A 180 g robot stands on two wheels and a third, sliding point under its rear; we need that third point. Heights are from the desk, y runs rearward from the axle.

On a flat desk it must touch at y 20 and nowhere nearer the axle. When the robot backs over the desk's edge, sensors at y 14 see the edge only after y 20 has passed it. So a sole must run on toward the axle, with half its length still on the desk at that moment. The ABS floor above can be given a sunk seat at z 2.3 anywhere from y 6 to y 22, and is 1.6 thick there. A circuit board lies 1.1 above the floor's inner face. Sensor windows on both sides leave 5.6 of width.

It slides in both directions at 0.1 m/s on wood, laminate and glass, day after day, with friction under 0.3 if possible; above 0.44 the robot bucks when it backs. Its normal load is 0.3 N. A hand pressing on the back of the head can raise that to 110 N. It must not come off in a child's hands. We build 50,000 a year.

Low friction and wear against many desk tops point to acetal, which slides at roughly 0.2 to 0.3 and moulds cheaply.

The runner is 15 mm long and 3.2 mm wide, well inside the space between the windows. Its sole rises 0.15 mm over the 12 mm toward the axle, so contact stays at y 20. With the desk's edge at y 14, the 6 mm of sole from y 8 can still carry the rear. A 1 mm radius round the sole lets it ride over crumbs and desk joints from either direction.

Acetal is hard to glue, so two 1.8 mm pegs pass through the floor and are staked hot. Their heads are 3 mm across and 0.6 mm high, which fits under the board with 0.5 mm to spare. At 110 N and a friction of 0.3 the pegs share 33 N of shear over 5.1 mm², or 6.5 MPa.

CAD program (build123d, mm):

```python
"""Skid. A slippery runner on two pegs, which are staked inside the body; z = 0 is its seat, 2.3 above the desk,
and y = 0 is its middle, 14 behind the axle. It is drawn staked; staked = False gives the straight pegs to mould."""

from build123d import *

SKID_RUN = 12
SKID_RISE = 0.15
SKID_WIDE = 3.2
SKID_HIGH = 2.3
SKID_PEG_D, SKID_PEG_PITCH, SKID_PEG_LONG, SKID_HEAD_D, SKID_HEAD_HIGH = 1.8, 6, 1.6, 3, 0.6
SKID_LONG = SKID_RUN + 3
BASE = (Align.CENTER, Align.CENTER, Align.MIN)


def skid_pegs():
    return GridLocations(1, SKID_PEG_PITCH, 1, 2)


staked = True

with BuildPart() as skid:
    with BuildSketch():
        SlotOverall(SKID_LONG, SKID_WIDE, rotation=90)
    extrude(amount=-SKID_HIGH - 0.2, taper=10)
    split(bisect_by=Plane((0, SKID_RUN / 2, -SKID_HIGH), z_dir=(0, SKID_RISE, SKID_RUN)))
    fillet(skid.faces().sort_by(Axis.Z)[0].edges(), 1)
    with skid_pegs():
        spare = 0 if staked else SKID_HEAD_HIGH * (SKID_HEAD_D / SKID_PEG_D) ** 2
        Cylinder(SKID_PEG_D / 2, SKID_PEG_LONG + spare, align=BASE)
        if staked:
            with Locations((0, 0, SKID_PEG_LONG)):
                Cylinder(SKID_HEAD_D / 2, SKID_HEAD_HIGH, align=BASE)

result = skid.part
```
